- Guides a gripper's jaw carrier along an aluminium beam when an operator sets the bag width by handwheel. Travel 80 mm, a few times a day at most.
- Beam slot: 8.2 mm wide through a 4.3 mm lip. Behind the lip it is 20 mm wide to a depth of 7.5 mm, then narrows to 9 mm at 12.2.
- Carrier plate: 12 mm aluminium, held 0.2 mm off the beam by the carrier's frame. Two 5.5 mm holes, 70 mm apart, lie over the slot's middle.
- Load: about 200 N across the slot, with bag and acceleration.
- Dust gets in, and nobody will oil it.
- Eight a robot, 960 a year.

Anodised aluminium on aluminium would scuff in dust, so the part that rubs is brass. C360 runs dry against the beam at this slow, rare movement and mills quickly from bar.

The section is a T. Its neck is 8 mm wide, 0.2 less than the slot. The head is 12 mm wide and catches about 2 mm of lip on each side. It starts 4.6 mm below the carrier plate; with the plate's 0.2 mm gap, 0.1 mm of play is left behind the lip.

The whole slider is 10 mm deep and reaches 9.8 mm into the slot. There the slot has narrowed to about 14.6 mm, which the head still clears.

A length of 100 mm guides the plate without tilting and spreads 200 N over the 4.3 mm lip at under 0.5 MPa. Two M5 threads, 70 mm apart, go right through, so screws from outside hold the slider to the plate.

CAD program (CadQuery, mm):

```python
"""Slot slider."""

import cadquery as cq

SLOT_W = 8.2
SLOT_LIP = 4.3
SLIDER_L = 100
SLIDER_HOLES = 70
SLIDER_PROUD = 0.2

base = cq.Workplane("XY", origin=(0, 0, -10))

slider = (
    base.rect(SLIDER_L, SLOT_W - 0.2)
    .extrude(10)
    .union(base.rect(SLIDER_L, 12).extrude(10 - SLIDER_PROUD - SLOT_LIP - 0.1))
    .faces(">Z")
    .workplane(origin=(0, 0, 0))
    .rarray(SLIDER_HOLES, 1, 2, 1)
    .hole(5)
)

result = slider
```
